Depths are from the inner face of the glass, towards the inside of the instrument.
- Clamps a 70 mm glass window into a cast aluminium cover.
- Cover: internal thread M74 x 1 from 0.2 to 6.7 mm.
- Between ring and glass: a plastic washer, 0.5 mm thick.
- Behind the glass: a rubber gasket, 70 x 60 x 1 mm. The ring is turned a fifth of a turn past contact, which squeezes it by 0.2 mm with about 1 kN.
- A round display plate, 62 mm across, reaches up to 1.4 mm from the glass. The cover is screwed on and off round it.
- Screw heads on a 35 mm radius reach up to 8 mm.
- Fitted from inside with a two-pronged key; 3,000 a year.

The display plate decides the bore: 64 mm leaves 1 mm all round while the cover turns. The thread is given, so the ring's wall is 5 mm.

It is 6 mm thick and ends 6.5 mm from the glass, 1.5 mm short of the screw heads. Its thread has 3.8 mm at full diameter, which carries 1 kN at about 2 MPa. The last millimetre towards the glass is turned down to 72.6 mm, so the ring can follow a thinner glass past the end of the cover's thread.

Two slots, 5 mm wide and 2 mm deep, lie in line across the inner face for the key. I turn the ring from 6061-T6 tube, which wastes little metal and expands with the cover. It has no shoulder to stop on, so the fitter counts the fifth of a turn.

The model, in FreeCAD:

```python
"""Window ring: z from its inner, slotted face towards the glass, which lies at z = 6.5."""

import FreeCAD as App
import Part
from FreeCAD import Vector

RING_M = 74
RING_T = 6
RING_BORE = 64
RING_SLOT_W = 5
RING_SLOT_DEPTH = 2
RING_OUT = [(RING_M - 1.4, 0), (RING_M, 0.7), (RING_M, RING_T - 1.5), (RING_M - 1.4, RING_T - 1), (RING_M - 1.4, RING_T)]


def turned(*steps):
    """Revolves (diameter, z) steps about z."""
    points = [Vector(0, 0, steps[0][1])]
    points += [Vector(d / 2, 0, z) for d, z in steps]
    points += [Vector(0, 0, steps[-1][1]), points[0]]
    profile = Part.Face(Part.makePolygon(points))
    return profile.revolve(Vector(0, 0, 0), Vector(0, 0, 1), 360)


ring = turned(*RING_OUT)
ring = ring.cut(Part.makeCylinder(RING_BORE / 2, RING_T))
slot = Part.makeBox(2 * RING_M, RING_SLOT_W, 2 * RING_SLOT_DEPTH,
                    Vector(-RING_M, -RING_SLOT_W / 2, -RING_SLOT_DEPTH))
ring = ring.cut(slot)  # for the key

result = ring.removeSplitter()
Part.show(result)
```
